Three motor leads run lengthwise past a shaft that turns at 6,700 rpm, their inner sides 18.6 mm from its axis, and something has to keep them off it. Taking the front face of a stainless bearing hub as datum, the guard is held in the hub's 32 mm bore, 5 mm deep, and must bridge 25.35 mm to the stator's potting, which opens to it in a funnel 34.4 mm across that narrows to 32.3 mm over 8 mm. When the motor is assembled, the rotor's 26 mm bearing passes through the guard; the place is dry, reaches about 95 °C, and 1,000 motors a year are built.

The bearing that has to pass inside and the leads outside leave room for a thin tube. I take drawn 6061 tube with a 29 mm bore, which clears the bearing by 1.5 mm a side and needs no boring. The outside is turned, the piece parted off and its back faced.

The outside is 32.07 mm, so the guard presses into the hub with 0.07 mm and needs no screw. Aluminium grows more than stainless, so the grip tightens as the motor warms. The wall is about 1.5 mm, and the leads stay 2.5 mm away.

At 33.5 mm long, with 5 mm in the hub, it reaches 3.15 mm into the funnel. A lead therefore finds no open gap at the end, and the tube still clears the potting by about 0.8 mm. Every edge has a 0.5 mm chamfer, so none can cut a wire.

CAD program (OpenSCAD, mm):

```openscad
/* Lead guard. Pressed into the bearing hub; it keeps every wire off the turning shaft.
   z = 0 is its rear end, 5 mm behind the hub's front face; +z points to the stator. */

$fn = 96;

LEAD_IN = 0.5;  // chamfer on every edge, inside and outside
GUARD_D = 32;
GUARD_BORE = 29;
GUARD_L = 33.5;
GUARD_FIT = 0.07;

module tube_section(outer, inner, start, end, lead_in) {
    polygon([
        [inner / 2 + lead_in, start],
        [outer / 2 - lead_in, start],
        [outer / 2, start + lead_in],
        [outer / 2, end - lead_in],
        [outer / 2 - lead_in, end],
        [inner / 2 + lead_in, end],
        [inner / 2, end - lead_in],
        [inner / 2, start + lead_in]
    ]);
}

module guard() {
    rotate_extrude()
        tube_section(GUARD_D + GUARD_FIT, GUARD_BORE, 0, GUARD_L, LEAD_IN);
}

guard();
```
